- This part closes the top of a racing quadcopter's body, steadies the camera mount and carries the radio antennas.
- Datum: body centre, x aft.
- It sits on four 5 mm standoffs at x, y ±22.5, under M3 button heads 5.7 across.
- Two camera cheeks 1.5 thick send tabs 3 long up through it at x -21.7, y ±10.25. Ahead of x -25.9 the cheeks rise past it.
- Underneath: a taped video transmitter, 26 x 20. Its 1.8 mm cable rises aft at 45° on the centreline, crossing the underside at x 6.8.
- The video antenna is tied down at x 13.5 with a 2.5 x 1 tie whose sides are 3.2 apart inside.
- The control antenna stands at (9.3, 17) in a grommet made for a 3 mm hole and a 1.5 mm panel.
- A 16 x 1.4 strap can pass at y ±13.5, centred on x -4.
- Propeller tips sweep 4.6 above the standoffs' ends, 46.8 from the centre on the diagonals.
- Outdoor use, dry. 1,500 a year.

The grommet settles the thickness at 1.5 mm. Phenolic sheet suits a lid beside two antennas because it doesn't conduct, and everything on it can be drilled or routed from one side.

The ears are only 6.4 mm wide, just more than the screw heads. They end 35 mm from the centre, which leaves 11.8 mm to the propeller tips in plan. The front edge is straight at x -25.7, 0.2 mm short of where the cheeks rise.

The cheeks' tabs get slots of 4.4 x 1.6 mm, 0.1 mm wider than the tabs. The slots' round ends settle the length: at 4.1 mm they would leave the tabs' square corners only 0.01 mm, too little for routed sheet. At 4.4 mm the corners have 0.04 mm, nearly the 0.05 mm that the tabs have on each side.

The video cable crosses the sheet at a slant. With its own width it covers about 4 mm of length, so its slot is 6.6 x 2.4 mm. Two slots of 3.5 x 2 mm take the antenna's tie, and two of 19 x 2.4 mm take the strap.

The part in CadQuery (millimetres):

```python
"""Top plate."""

import math
import cadquery as cq

POST_SQUARE = 45
POST_R = POST_SQUARE / math.sqrt(2)
PLATE_T = 1.5
PLATE_WAIST = 42
TOP_EAR_D = 6.4
EAR_BLEND = 8
M3_HOLE = 3.2
STRAP_SLOT_L, STRAP_SLOT_W, STRAP_SLOT_Y = 19, 2.4, 13.5
SKID_AFT = 4
CAMERA_W = 19
CHEEK_Y = CAMERA_W / 2 + PLATE_T / 2
TAB_X = -21.7
TAB_SLOT_L = 4.4  # the round ends clear the tabs' square corners
TAB_PLAY = 0.1
SMALL_TIE = (2.5, 1, 4.7, 5, 3.6)
DIPOLE_TIE_X = 13.5
DIPOLE_TIE_SPAN = 3.2
COAX_SLOT_X = 7
COAX_SLOT_L = 6.6
COAX_SLOT_W = 2.4
WHIP_AT = (9.3, 17)
WHIP_HOLE = 3

TAB_SLOTS = [(TAB_X, -CHEEK_Y), (TAB_X, CHEEK_Y)]
TAB_SLOT = (TAB_SLOT_L, PLATE_T + TAB_PLAY)


def plate_blank(ear):
    """A square with an ear over each arm and a straight front."""
    blank = cq.Workplane("XY").rect(PLATE_WAIST, PLATE_WAIST).extrude(PLATE_T)
    for turn in (45, 135):
        blank = blank.union(cq.Workplane("XY").slot2D(2 * POST_R + ear, ear, turn).extrude(PLATE_T))
    front = cq.Workplane("XY").center(-POST_SQUARE / 2, 0).slot2D(POST_SQUARE + ear, ear, 90).extrude(PLATE_T)
    # the corners between the ears and the square lie nearer the middle than the posts
    return (
        blank.union(front)
        .edges("|Z")
        .filter(lambda e: math.hypot(e.Center().x, e.Center().y) < POST_R - ear / 2)
        .fillet(EAR_BLEND)
    )


tie_y = (DIPOLE_TIE_SPAN + SMALL_TIE[1]) / 2

result = (
    plate_blank(TOP_EAR_D)
    .faces(">Z")
    .workplane(origin=(0, 0, 0))
    .rarray(POST_SQUARE, POST_SQUARE, 2, 2)
    .hole(M3_HOLE)
    .pushPoints([WHIP_AT])
    .hole(WHIP_HOLE)
    .pushPoints([(-SKID_AFT, -STRAP_SLOT_Y), (-SKID_AFT, STRAP_SLOT_Y)])
    .slot2D(STRAP_SLOT_L, STRAP_SLOT_W)
    .cutThruAll()
    .pushPoints(TAB_SLOTS)
    .slot2D(*TAB_SLOT)
    .cutThruAll()
    .pushPoints([(COAX_SLOT_X, 0)])
    .slot2D(COAX_SLOT_L, COAX_SLOT_W)
    .cutThruAll()
    .pushPoints([(DIPOLE_TIE_X, -tie_y), (DIPOLE_TIE_X, tie_y)])
    .slot2D(SMALL_TIE[0] + 1, SMALL_TIE[1] + 1)
    .cutThruAll()
)
```
